A pallet truck's fork ends in a flat top plate, and below its rim the tip is open: there it needs a nose that steers it past pallet blocks and shields the rollers. The plate's underside is 84 mm above the floor. Its outline starts 170 mm wide, keeps that width for 35 mm, and narrows over the last 90 mm to a blunt end about 84 mm wide. The fork's side walls, 6 mm thick and flush with the outline, stop where it starts, 125 mm from the tip. With the fork lowered, the front roller's axle is 91 mm behind the tip. This roller and the next, 94 mm further back, rock in a bogie, whose pivot carries the fork 138 mm behind the tip. The fork may run tip first onto a 14% ramp. Knocks come at 0.1 m/s from a truck of 335 kg. A year's trucks take 1,000.

One strip of steel can follow the whole outline, so there is no seam where the blocks strike. It is laser-cut from 6 mm S355, as thick as the side walls that it butts against, and bent four times: to 14 mm radius where the taper begins and to 22 mm at the blunt end, so that it glances off wood instead of cutting in. It is welded to the plate above and to the walls behind, then powder-coated.

The strip is 36 mm high and ends 48 mm above the floor. The fork rests on the bogie's pivot, so when both rollers have reached a ramp, the ground has come up toward the tip by 0.14 x 138 = 19 mm. That leaves 29 mm, so it stays well clear.

A knock brings 335 x 0.1² / 2 = 1.7 J. The strip, held by the plate all along its upper edge, takes that without further ribs, and the space inside stays free for the front roller.

The model, in FreeCAD:

```python
"""Tip band. z = 0 is the floor, with the fork lowered; the tip points to +y and ends at y = 1380."""

import FreeCAD as App
import Part
from FreeCAD import Vector
from math import sin, tan

FORK_FACE = 230
FORK_LENGTH = 1150
FORK_WIDTH = 170
FORK_TOP = 90
FORK_TIP = FORK_FACE + FORK_LENGTH


def both(half):
    """The corners of a symmetric outline, from those of its +x half."""
    return [*half, *((-p[0], *p[1:]) for p in reversed(half))]


def outline(corners):
    """A face that looks up, inside corners (x, y) or (x, y, radius)."""
    points, runs = [Vector(c[0], c[1], 0) for c in corners], []
    for k, (corner, p) in enumerate(zip(corners, points)):
        if len(corner) < 3:
            runs.append([p])
            continue
        a = (points[k - 1] - p).normalize()
        b = (points[(k + 1) % len(points)] - p).normalize()
        radius, half = corner[2], a.getAngle(b) / 2
        middle = (a + b).normalize() * (radius / sin(half) - radius)
        runs.append([p + a * (radius / tan(half)), p + middle, p + b * (radius / tan(half))])
    edges = []
    for run, following in zip(runs, [*runs[1:], runs[0]]):
        if len(run) == 3:
            edges.append(Part.Arc(*run).toShape())
        edges.append(Part.LineSegment(run[-1], following[0]).toShape())
    return Part.Face(Part.Wire(edges))


def beside(line, gap):
    """The line of corners (x, y, radius) moved to its left by gap."""
    points, out = [Vector(c[0], c[1], 0) for c in line], []
    ways = [(b - a).normalize() for a, b in zip(points, points[1:])]
    for corner, p, a, b in zip(line, points, [ways[0], *ways], [*ways, ways[-1]]):
        q = p + Vector(-(a + b).y, (a + b).x, 0) * (gap / (1 + a.dot(b)))
        if len(corner) > 2:
            out.append((q.x, q.y, corner[2] - gap * (1 if a.cross(b).z > 0 else -1)))
        else:
            out.append((q.x, q.y))
    return out


def strip(line, t):
    """The section of a bent sheet that lies to the left of the line."""
    return outline([*line, *beside(line, t)[::-1]])


def prism(face, start, end):
    """The face, drawn on XY, extruded between two heights above that plane."""
    return face.translated(Vector(0, 0, start)).extrude(Vector(0, 0, end - start))


FORK_T = 6
TIP_START = FORK_TIP - 125
TAPER_START = FORK_TIP - 90
TIP_LINE = both([(FORK_WIDTH / 2, TIP_START), (FORK_WIDTH / 2, TAPER_START, 14), (42, FORK_TIP, 22)])


def make_tip_band():
    return prism(strip(TIP_LINE, FORK_T), 48, FORK_TOP - FORK_T)


result = make_tip_band()
Part.show(result)
```
